Batteries ride in a dry tube slung under a submersible. Both ends of each tube need a lid that opens for battery service and keeps out the sea at 600 m.

- Tube: aluminium pipe, 457.2 mm outside, 19.05 mm wall, end faced flat.
- Twelve M6 threads, 15 mm deep, on a 445 mm circle in that end.
- Sealing: a 4 mm O-ring, 426 mm bore, on the flat face.
- One M20 × 1.5 fitting on the axis, either a cable connector or a vent valve, sealed on a flat.
- Load: 6.1 MPa from outside; close to surface pressure within.
- Cables need some room behind the fitting.
- Weight hangs on the craft's releases, so keep it down.
- 8 a year.

A flat lid is the first thought. Held to 140 MPa on a 210 mm radius it would be about 49 mm thick. A dished head carries the sea mostly in compression: with a 340 mm crown radius and 20 mm of metal, 6.1 × 340 / (2 × 20) = 52 MPa. The dish also gives the cables their room.

At eight a year it is spun soft from 6061 plate over a simple former, then solution-treated and aged to T6. That asks for generous curves, so a 90 mm knuckle joins the crown to a 12 mm straight skirt. A 20 mm radius flat at the top seats the fitting.

The sea pushes the cap onto the tube with 1.0 MN. The contact face, less groove and holes, carries that at about 53 MPa, so the screws only hold the lid at the surface. Their heads sit in twelve pockets, 18 mm wide, routed into the knuckle down to a 12 mm flange. The O-ring groove, 5.2 mm wide and 3.1 mm deep, lies inside the screw circle.

The part in CadQuery (millimetres):

```python
"""Pod cap."""

import math
import cadquery as cq

CLEAR = {3: 3.4, 4: 4.5, 5: 5.5, 6: 6.6, 8: 9, 10: 11, 12: 13.5, 16: 17.5}  # ISO 273 clearance holes
PORT_D = 20
POD_R = 228.6
POD_CAP_T = 20
POD_BOLT_R = 222.5
POD_SEAL = 426
POD_CROWN, POD_SKIRT, POD_KNUCKLE, POD_DISH, POD_FLAT = 130, 12, 90, 340, 20  # a dished head: heights, outer radii, and the flat for its connector
POD_POCKET, POD_POCKET_R = 18, POD_BOLT_R + 3  # for a screw's head: width, and the middle of its round end


def polar(radius, angle, x=0, y=0):
    return x + radius * math.cos(math.radians(angle)), y + radius * math.sin(math.radians(angle))


POD_SCREWS = 12
POD_GROOVE = (POD_SEAL / 2, POD_SEAL / 2 + 5.2, 3.1)


def pod_dish(depth):
    """A pod's cap, filled, so deep under its outside."""
    knuckle, dish = (POD_R - POD_KNUCKLE, POD_SKIRT), (POD_FLAT, POD_CROWN - POD_DISH)
    knuckle_r, dish_r = POD_KNUCKLE - depth, POD_DISH - depth
    # a short straight run touches both arcs, square to this angle
    lean = math.degrees(
        math.atan2(knuckle[1] - dish[1], knuckle[0] - dish[0])
        + math.acos((dish_r - knuckle_r) / math.dist(knuckle, dish))
    )
    return (
        cq.Workplane("XZ")
        .lineTo(POD_R - depth, 0)
        .lineTo(POD_R - depth, POD_SKIRT)
        .threePointArc(polar(knuckle_r, lean / 2, *knuckle), polar(knuckle_r, lean, *knuckle))
        .lineTo(*polar(dish_r, lean, *dish))
        .threePointArc(polar(dish_r, (lean + 90) / 2, *dish), (POD_FLAT, POD_CROWN - depth))
        .lineTo(0, POD_CROWN - depth)
        .close()
        .revolve(360, (0, 0, 0), (0, 1, 0))
    )


groove = cq.Workplane("XY").circle(POD_GROOVE[1]).circle(POD_GROOVE[0]).extrude(POD_GROOVE[2])

pockets = (
    cq.Workplane("XY", origin=(0, 0, POD_SKIRT))
    .polarArray(POD_POCKET_R + POD_POCKET, 0, 360, POD_SCREWS)
    .slot2D(3 * POD_POCKET, POD_POCKET)
    .extrude(POD_CROWN)
)

screw_holes = (
    cq.Workplane("XY")
    .polarArray(POD_BOLT_R, 0, 360, POD_SCREWS)
    .circle(CLEAR[6] / 2)
    .extrude(POD_SKIRT)
)

port = cq.Workplane("XY", origin=(0, 0, POD_CROWN)).circle(PORT_D / 2).extrude(-POD_CAP_T)

result = (
    pod_dish(0)
    .cut(pod_dish(POD_CAP_T))
    .cut(groove)
    .cut(pockets)
    .cut(screw_holes)
    .cut(port)
)
```
